On a spin coater's deck, the corner between the round bowl and the console at the front right gets resist drips and scratches. The deck is part of a welded cabinet and can't be exchanged, so we want a plate over that corner that can.

Dimensions are from the bowl's centre, with x to the right and y to the rear.
- The bowl's lip lies on the deck. It is 560 mm across and 1.5 mm thick.
- The flat deck ends at y −292 mm in front and x 317 mm on the right.
- The deck offers one M6 thread, at (222, −256).
- The plate must not turn when it is wiped, and must leave no step at the lip that catches a cloth.
- It meets photoresist, PGMEA, acetone and isopropanol.
- 60 are needed a year.

One thread has to hold the plate, so its shape must keep it from turning. Its inner edge is an arc of 281 mm radius, which follows the bowl's lip at a distance of 1 mm. If the plate turns about its screw, one end of that arc meets the lip after less than one degree.

It is a flat laser-cut blank of 304, brushed. At 1.5 mm it is as thick as the lip, so a cloth passes from one to the other without a step.

The blank is 188 mm wide and about 150 mm deep. It narrows to 11 mm at its left end, where the lip comes close to the cabinet's front. The front edge lies 6 mm behind the end of the flat deck, clear of the cabinet's bend. The outer corner is rounded to 4 mm, and the sharp rear tip to 1.5 mm. The screw hole is 6.6 mm.

The part in build123d (millimetres):

```python
"""Corner cover.

Its origin is the middle of the screw hole, on the underside. The places below are measured from the cabinet's middle, which lies 10 mm to the right of the bowl's centre and 15 mm behind it."""

from build123d import *

WIDTH = 620  # cabinet, across and front to back
HALF = WIDTH / 2
SHEET = 1.5
WRAP = 9  # the front wall reaches so far round its corners, to the ground weld
CORNER_LEFT, CORNER_RIGHT = 50, 238  # cover on the deck's front right corner
CORNER_SCREW_X, CORNER_SCREW_Y = 212, -271
CX, CY = -10, -15  # axis of bowl, spindle and lid
LIP_R = 280
CLEAR = {3: 3.4, 4: 4.5, 5: 5.5, 6: 6.6, 8: 9, 10: 11}


def outline(points, plane=Plane.XY):
    """A closed outline through the points; a third number rounds that corner."""
    with BuildSketch(plane) as sketch:
        Polygon(*[point[:2] for point in points], align=None)
        for x, y, radius in [point for point in points if len(point) == 3]:
            fillet(sketch.vertices().sort_by_distance((x, y, 0))[0], radius)
    return sketch.sketch


with BuildPart() as cover:
    with BuildSketch():
        with Locations((-CORNER_SCREW_X, -CORNER_SCREW_Y)):
            add(outline([(CORNER_LEFT, WRAP - HALF), (CORNER_RIGHT, WRAP - HALF, 4), (CORNER_RIGHT, CY), (CORNER_LEFT, CY)]))
            with Locations((CX, CY)):
                Circle(LIP_R + 1, mode=Mode.SUBTRACT)
        Circle(CLEAR[6] / 2, mode=Mode.SUBTRACT)
    extrude(amount=SHEET)
    fillet(cover.edges().filter_by(Axis.Z).sort_by(Axis.Y)[-1], 1.5)

result = cover.part
```
